A model tank's road wheels and idlers are twin wheels made of two discs cemented back to back. I need the outer disc: twelve per tank, 6,000 a year.

Take the axle and the plane between the two discs as datum. The inner disc contains the whole running bore. Its 3.3 mm spigot passes 0.9 mm through the plane and centres your disc. A hub cap, 4.9 mm across, is cemented in from outside and sits 0.9 mm from the plane.

The wheel is 18.3 mm across. It rolls on a track whose shoes reach 5.5 mm either side of the plane. Guide horns, 1.2 mm wide and 2 mm high, run between the discs. A landing puts 10 N on the pair.

To scale, the face is a dish about 4 mm deep with ten hub bolts and ten rivets. Rooms are dry and dusty.

With no bearing of its own, this disc has three jobs: roll, guide the track and look right. I mould it in polystyrene, which cements directly to the inner disc and the cap. Dish and bolts face one way and the joint the other, so two plates are enough.

The back is flat out to a radius of 5.4 mm, which gives about 82 mm² for cement. Further out it steps back 0.9 mm. Two discs then leave a 1.8 mm groove, with 0.3 mm either side of the horns.

The tyre ends 5.2 mm from the plane, inside the shoe's edge. The dish goes down to a 1.2 mm floor, which makes it 4 mm deep. A 3.4 mm hole fits the spigot, and a 5 mm recess takes the cap. Ten hexagons, 0.55 mm high, stand round the hub, with ten rivets on a 6.7 mm radius.

The part in CadQuery (millimetres):

```python
"""Outer wheel."""

import cadquery as cq

WHEEL_R, WHEEL_HALF, WHEEL_GAP = 9.15, 5.2, 0.9
WHEEL_FLOOR, WHEEL_FLANGE, WHEEL_SPIGOT_D, CAP_SEAT, CAP_D, WHEEL_BOLTS = 1.2, 1.5, 3.4, 0.9, 5, 10
hub = [(CAP_D / 2, WHEEL_FLANGE), (CAP_D / 2, CAP_SEAT), (WHEEL_SPIGOT_D / 2, CAP_SEAT), (WHEEL_SPIGOT_D / 2, 0)]
back = [(4.6, WHEEL_FLOOR), (4.5, WHEEL_FLANGE), *hub, (5.4, 0), (6.3, WHEEL_GAP), (WHEEL_R - 0.3, WHEEL_GAP), (WHEEL_R, 1.4), (WHEEL_R, 4.3)]
rim = [(8.4, WHEEL_HALF), (7.6, WHEEL_HALF), (7.45, 4.2), (7.2, 4.1), (7.1, 3.2), (6.3, 2.9)]

disc = (
    cq.Workplane("XZ")
    .polyline(back)
    .radiusArc((WHEEL_R - 0.6, 4.8), -0.65)
    .polyline(rim, includeCurrent=True)
    .radiusArc((4.9, WHEEL_FLOOR), 1.9)
    .close()
    .revolve(360, (0, 0, 0), (0, 1, 0))
)

bolts = (
    cq.Workplane("XY", origin=(0, 0, WHEEL_FLANGE))
    .polarArray(3.6, 0, 360, WHEEL_BOLTS)
    .polygon(6, 2 * 0.5)
    .extrude(0.55)
)

studs = (
    cq.Workplane("XY", origin=(0, 0, 2.7))
    .polarArray(6.7, 180 / WHEEL_BOLTS, 360, WHEEL_BOLTS)
    .circle(0.3)
    .extrude(0.75)
)

result = disc.union(bolts).union(studs)
```
